Two angular contact bearings, 15 x 35 x 11 mm, carry the shaft of a small vacuum pump. This part keeps their inner rings apart.
- A fixed sleeve, 17 mm long with a 30 mm bore, separates the outer rings. The pair is matched to about 0.01 mm of axial play with both gaps equal; the outer rings' shrink fit in the housing takes this play up.
- The inner rings are 21.4 mm outside; beyond that, the bearing faces stand still.
- Shaft: 14.99 mm; its thread enters before it, chamfered by 0.6 mm on the radius. An M15 x 1 nut clamps the rings and this part at 3,200 rpm.
- Bearings, sleeve and this part are in the housing before the shaft is pushed through, and cannot be reached then.
- Greased surroundings at room pressure.
- Quantity: 5,000 a year.

Length matters most here. If it were even 0.01 mm shorter than the sleeve, the nut would load the bearings against each other; if 0.01 mm longer, their play would be back. Both parts are therefore ground to 17 mm together.

The body is a plain tube, 20 mm outside, so that it presses only on the 21.4 mm inner rings. Its 15.1 mm bore slides over the shaft.

Before the shaft arrives, nothing holds the tube in the middle: in the 30 mm sleeve it would drop by 5 mm and block the shaft. A 29.5 mm collar limits the drop to 0.25 mm, which the shaft's 0.6 mm chamfer picks up. Once the shaft is in, the tube can shift by only 0.055 mm, and the turning collar stays clear of the sleeve. The collar starts 3 mm from one end and so keeps away from the bearing's fixed face.

Free-cutting steel turns quickly from bar and is strong enough for a part that is only squeezed.

The part in build123d (millimetres):

```python
"""Spacer."""

from build123d import *

BEARING = (15, 35, 11)
SHOULDER_D = 20
LIP_D = 30
SPACER_L = 17
SPACER_PILOT = (LIP_D - 0.5, 3, 6)
SLIP = 0.05


def turned(outline, mode=Mode.ADD):
    with BuildSketch(Plane.XZ) as half:
        Polygon(*[(d / 2, z) for d, z in outline], align=None)
    revolve(half.sketch, Axis.Z, mode=mode)


bore, (pilot, low, high) = BEARING[0] + 2 * SLIP, SPACER_PILOT
with BuildPart() as spacer:  # its collar centres it in the sleeve until the shaft comes through
    turned([(bore, 0), (SHOULDER_D, 0), (SHOULDER_D, low), (pilot, low), (pilot, high), (SHOULDER_D, high), (SHOULDER_D, SPACER_L), (bore, SPACER_L)])

result = spacer.part
```
